A spinning spacer is needed between a motor cage and a ball bearing on a 75,000 rpm spindle. It slides over a ground 420 stainless shaft of Ø7.494. Taking the cage's end face (Ø15 outside) as datum, the bearing's inner ring begins 29 mm further up; that ring has an 8 mm bore and is 11.5 mm outside. A nut at the shaft's end squeezes the whole row with about 2 kN, and any tilt in the row bends the shaft. A fixed plastic guard with a 12.5 mm bore surrounds most of the length and must never be touched. It runs in rough vacuum at up to about 80 °C. Quantity: 1,200 a year.

This is a plain tube whose ends matter more than its sides. The faces are ground square, because the nut would turn any wedge into a bend of the shaft.

The bore is 7.5 mm, a slip fit on the shaft. Outside it is 10 mm: that bears on the inner ring from Ø8 to Ø10, stays inside the ring's 11.5 mm, and leaves 1.25 mm to the guard all round. Squeezed by 2 kN, the tube sees 2,000 / 34.4 mm² = 58 MPa.

Stainless 420 matches the shaft, so the clamping force doesn't drift as both warm up, and bare stainless suits vacuum. It is turned from bar, then ground to 29 mm.

The model, in build123d:

```python
"""Long sleeve. The cage's end face lies at z = 47, and the bearing is above it."""

from build123d import *

MOTOR_Z = 27
MOTOR_L = 20
UPPER_Z = 76
SLEEVE_R = 5
SHAFT_R = 3.75


def band(r0, r1, z0, z1):
    return [(r0, z0), (r1, z0), (r1, z1), (r0, z1)]


def turned(profile, *grooves):
    with BuildPart() as piece:
        with BuildSketch(Plane.XZ):
            Polygon(*profile, align=None)
            for groove in grooves:
                Polygon(*groove, align=None, mode=Mode.SUBTRACT)
        revolve(axis=Axis.Z)
    return piece.part


result = turned(band(SHAFT_R, SLEEVE_R, MOTOR_Z + MOTOR_L, UPPER_Z))
```
